- A cable contact is pushed into a plastic connector housing on site; this part lets it in and then holds it against a 50 N pull. No tool is used.
- Datum: a shoulder in the housing bore, where the bore drops to 6.2. Distances run back toward the cable, in mm.
- Housing: 7.56 bore at the shoulder, widening to 7.7 at 7.4. A groove, 8.2 in diameter, has its holding face at 11.5. Beyond it the entry bore is 7.8. The part goes in from there and must lock itself.
- Contact: 5.0 barrel with a 6.0 collar, whose rear face lies at 0.2 when home. The collar is coned in front.
- Outdoor duty, -40 to +85 °C; 2,000,000 a year.

Six struts take the pull straight from collar to groove. Each is a leaf at one end of a common ring and a tab at the other. Stainless 301 strip, 0.2 mm thick, gives spring and corrosion resistance, and stamping and rolling suit the quantity.

The ring is 2 mm long with eight flats, 6.9 mm across inside, so the collar passes. The leaves close to 5.0 mm, 0.2 mm behind the seated collar. Their tips offer 6 x 1.9 x 0.2 = 2.3 mm², or 22 MPa at 50 N.

Passing the collar spreads each leaf 0.5 mm over 5 mm. That is about 1.5 x 0.2 x 0.5 / 5² = 0.6% strain, so the strip must be in a very hard temper.

The tabs lean outward and snap into the groove. The other two flats carry straight posts that stand on the shoulder, so the part cannot go too deep. It is 11.4 mm long, with 0.1 mm of play. The seam stays open.

The part in build123d (millimetres):

```python
"""Retainer. z = 0 is the ring's end toward the cable, 7.4 from the housing's shoulder; z runs toward the shoulder."""

from math import radians, tan
from build123d import *

CRIMP_R = 2.5
LANDS, KINK_R = 8, 1.2
RETAINER_T, RETAINER_R, RETAINER_LAND, RETAINER_RING = 0.2, 3.45, 1.9, 2
RETAINER_LEAF = [(0, RETAINER_RING), (0, 2.4), (CRIMP_R - RETAINER_R, 7)]  # closes behind a contact's collar
RETAINER_TAB = [(0, 0), (0, -0.4), (0.42, -4)]  # springs out into the housing's groove
RETAINER_POST = [(0, RETAINER_RING), (0, 7.4)]  # stands on the housing's shoulder
POSTS = (0, 4)
STRUTS = [n for n in range(LANDS) if n not in POSTS]
RETAINER_STRIPS = [(RETAINER_LEAF, STRUTS), (RETAINER_TAB, STRUTS), (RETAINER_POST, POSTS)]


def leaf(path, thickness, width):
    """A strip whose middle line runs through path in XZ."""
    with BuildPart() as strip:
        with BuildLine(Plane.XZ):
            FilletPolyline(*path, radius=KINK_R) if len(path) > 2 else Line(*path)
        with BuildSketch(Plane.XY.offset(path[0][1])):
            Rectangle(thickness, width)
        sweep()
    return strip.part


thickness = RETAINER_T
inside = RETAINER_R
land = RETAINER_LAND
length = RETAINER_RING
strips = RETAINER_STRIPS

angle = 360 / LANDS
centre, reach = Vector(land / 2 / tan(radians(angle / 2)), -land / 2), Vector(inside, 0)  # of the open corner
with BuildPart() as ring:
    with BuildSketch() as section:
        RegularPolygon(inside + thickness, LANDS, major_radius=False, rotation=angle / 2)
        fillet(section.vertices(), inside + thickness - centre.X)
        offset(amount=-thickness, mode=Mode.SUBTRACT)
        Polygon(centre, centre + reach.rotate(Axis.Z, -angle), centre + reach, align=None, mode=Mode.SUBTRACT)
    extrude(amount=length)
    for path, lands in strips:
        with Locations([Rot(0, 0, n * angle) * Pos(inside + thickness / 2, 0) for n in lands]):
            add(leaf(path, thickness, land))

result = ring.part
```
